- Closes the left end of a sliding beam and holds the connections for oxygen, fuel gas and a control cable.
- Datum: y from the beam's front face, z from its mid-height.
- Beam end: 32 mm deep, 60 mm high, with M4 threads at (23, 25) and (18.5, -25).
- Two loose-ended 10 mm shafts lie in the beam at y 9, z ±28, and must not creep out.
- Cable: gland with a short M12 x 1.5 thread, in line with a cell at (13, 13.75).
- Gas: two bulkhead unions with threads of 13.2 and 16.7 mm, hexagons of 17 and 19 mm on the beam's side, and lock nuts of 19 and 22 mm outside. They must stand in open air, not in the beam, with room for spanners.
- Hoses hang from the unions, and customers tighten them.
- Outdoor yards, sparks.
- 300 a year.

Leaking gas must not collect inside the beam, so the cap reaches out behind it and carries both unions there. That makes it 64 mm wide on a beam 32 mm deep. The unions sit at y 48, 30 mm apart, which leaves about 9 mm between the corners of their hexagons and 5 mm to the beam's back.

It is 66 mm high, 3 mm more than the beam above and below, because the shafts stand out that far and the cap has to cover their ends.

A flat plate does all this. It is laser-cut from 6 mm S235, drilled and tapped in a jig, and zinc plated. Steel of that thickness takes the pull of a spanner on the overhanging half, and gives the gland four turns of M12 x 1.5 thread, so no nut is needed inside the beam. The union holes are 13.5 and 17 mm, so the larger fuel union cannot go into the oxygen hole.

CAD program (build123d, mm):

```python
"""Inlet cap. Reaches behind the beam, where it holds both gas unions in the open air.

Drawn lying flat: x is the beam's y, y is the beam's z, and z = 0 is the outer face; z = 6 lies on the beam's end.
"""

from collections import namedtuple
from build123d import *

UP = (0, 0, 1)
PLATE = 6
PITCH = {2: 0.4, 3: 0.5, 4: 0.7, 5: 0.8, 6: 1, 8: 1.25, 12: 1.5, 16: 1, 20: 1, 22: 1}
CLEAR = {2: 2.4, 3: 3.4, 4: 4.5, 5: 5.5, 6: 6.6, 8: 9}
BEAM_D = 32
CABLE_AT = (13, 13.75)
CAP_H, CAP_SCREWS = 66, [(23, 25), (18.5, -25)]
INLET_CAP_W, CAP_UNIONS, CAP_WINDOW = 64, [(48, -15), (48, 15)], (16, 2, 26, 35)
Drilled = namedtuple("Drilled", "at along d depth tap tap_depth sink ream flat pitch", defaults=(0, 0, 0, False, False, 0))


def tapped(m, at, along, deep, pitch=0):
    """A thread of size m, drilled two pitches deeper."""
    pitch = pitch or PITCH[m]
    return Drilled(at, along, round(m - pitch + 0.01, 1), deep + 2 * pitch, m, deep, pitch=pitch)


def outline(points, mode=Mode.ADD):
    area = sum(a[0] * b[1] - a[1] * b[0] for a, b in zip(points, [*points[1:], points[0]]))
    Polygon(*(points if area > 0 else points[::-1]), align=None, mode=mode)


def turned(profile, at=(0, 0, 0), along=UP, mode=Mode.ADD):
    """Revolves a profile of (radius, height) about a line."""
    axis = Plane(at, z_dir=along)
    with BuildSketch(Plane(at, x_dir=axis.x_dir, z_dir=-axis.y_dir)) as half:
        outline(profile)
    revolve(half.sketch, Axis(at, along), mode=mode)


def drill(holes):
    for h in holes:
        r, mouth = h.d / 2, (h.tap or h.d) / 2
        top = [(h.sink / 2, 0), (mouth, h.sink / 2 - mouth)] if h.sink else [(mouth, 0)]
        thread = [(mouth, h.tap_depth), (r, h.tap_depth)] if h.tap else []
        turned([(0, 0), *top, *thread, (r, h.depth), (0, h.depth + (0 if h.flat else 0.6 * r))], h.at, h.along, Mode.SUBTRACT)


CAP_HOLES = [Drilled((*p, 0), UP, CLEAR[4], PLATE) for p in CAP_SCREWS]
INLET_CAP_HOLES = [*CAP_HOLES, tapped(12, (*CABLE_AT, 0), UP, PLATE + 3), *[Drilled((*p, 0), UP, d, PLATE) for p, d in zip(CAP_UNIONS, (13.5, 17))]]


def cap_outline(window):
    wide = BEAM_D if window else INLET_CAP_W
    with BuildSketch() as plan:
        with Locations((wide / 2, 0)):
            RectangleRounded(wide, CAP_H, 3)
        if window:
            with Locations(CAP_WINDOW[:2]):
                RectangleRounded(*CAP_WINDOW[2:], 4, mode=Mode.SUBTRACT)
    return plan.sketch


with BuildPart() as cap:
    extrude(cap_outline(window=False), PLATE)
    drill(INLET_CAP_HOLES)

result = cap.part
```
